Design the cross-bar that lets an M12 × 30 jack screw lift one corner of an air-shower booth while it is levelled on site. It spans between two upright sheet webs whose facing sides are 287 mm apart; the screw stands 223.5 mm from the inner web and must travel 12 mm below the base without losing thread. Measured from the base's underside, the bar has room from z 3 to z 43, and the screw starts with its ends at z 0 and z 30. If only two diagonal jacks touch the floor, one carries 2 kN. The base sees humid air and occasional isopropanol, and 1200 bars are needed a year.

This is a short beam with its load near one end. At 2 kN the moment is 2000 × 223.5 × 63.5 / 287 = 98.9 N m, taking the ends as free to turn.

A flat bar of stainless 304, 31.75 × 12.7 mm, sawn to 287 mm, is enough. Through the M12 hole 19.75 mm of width remains, so the section modulus is 19.75 × 12.7² / 6 = 531 mm³ and the stress 186 MPa. That is under the 205 MPa yield, and it occurs only during levelling. Four jacks sharing the load halve it.

The 12.7 mm thickness also gives the thread slightly more than one diameter of engagement, so no nut is needed. With the bar from z 5 to 17.7, the screw still fills the whole thread after 12 mm of travel, when its top is at z 18. The square-sawn ends butt on the webs for welding.

CAD program (OpenSCAD, mm):

```openscad
// Jack bar.
// Spans between the upright webs of two bearers; x runs outward from the back of the inner web.
// z = 0 is the bar's underside, which stands 5 mm above the base's underside.

$fn = 96;

stiff = 1.52;
cabinet = 300;
bearer_inset = 10;
jack_d = 12;
jack_x = 225;
jack_bar = [31.75, 12.7];
eps = 0.01;

module jack_bar() {
    difference() {
        translate([stiff, -jack_bar[0] / 2, 0])
            cube([cabinet - bearer_inset - 2 * stiff, jack_bar[0], jack_bar[1]]);
        translate([jack_x, 0, -eps])
            cylinder(d = jack_d, h = jack_bar[1] + 2 * eps);
    }
}

jack_bar();
```
